Design the stationary contact carrier for a 5 A, 10 kA breaker pole. It brings current from the trip coil to a contact tip, and leads the arc away from that tip into the splitter plates.

In mm, with X forward from the rail face and Y up from the lower end:
- The tip, 3.6 long, 4.5 wide and 1 thick, is brazed on at Y 48, from X 23 to 26.6. The moving contact presses down on it with 4 N.
- The magnet's steel yoke has an upright flange, its back face at X 29, ending at Y 46.1. It is brazed on and is the only support.
- The coil's 1 mm wire crosses at Y 42.3, touching the plane X 29, and is welded on.
- Splitter plates fill X 4.95 to 23.75, Y 22 to 37. The arc must run down in front of them.
- Ceramic shields flank the arc's way, 6 apart.

1,000,000 a year are needed.

The carrier is one copper strip, 1 x 6 mm, bent in a progressive die. Copper suits the load current, 5 / 6 = 0.8 A/mm², and takes both brazing and welding. The 6 mm width fills the space between the shields.

The front leg has its face at X 29, where yoke and coil wire both join it, so one flat serves two joints. At the top the strip turns back into a shelf for the tip. The 4 N contact force acts about 3.6 mm from the leg and gives 4 × 3.6 / (6 × 1² / 6) = 14 MPa, which soft copper stands.

Behind the tip the strip runs on to X 21 and turns down, so the arc can move off the tip without meeting an end. It then slopes forward and drops as a horn in front of the plates, 1.25 mm from the nearest one, down to their lower edge at Y 22.

CAD program (build123d, mm):

```python
"""Fixed contact. Its origin is the middle of the front leg's lower end, at X 28.5, Y 39 of the brief; X and Y point the same way."""

from build123d import *

contact_path = [(28.5, 39), (28.5, 47.5), (21, 47.5), (21, 43), (25.5, 37.5), (25.5, 22)]
bend_r = 0.8
contact_t = 1
strip_w = 6
path = contact_path
t = contact_t
width = strip_w
r = bend_r

with BuildPart() as p:
    with BuildLine() as centre:
        FilletPolyline(*[Vector(v) - path[0] for v in path], radius=(r + 0.5) * t)
    with BuildSketch(Plane((0, 0), x_dir=(0, 0, 1), z_dir=Vector(path[1]) - path[0])):
        Rectangle(width, t)
    sweep(path=centre.wire())

result = p.part
```
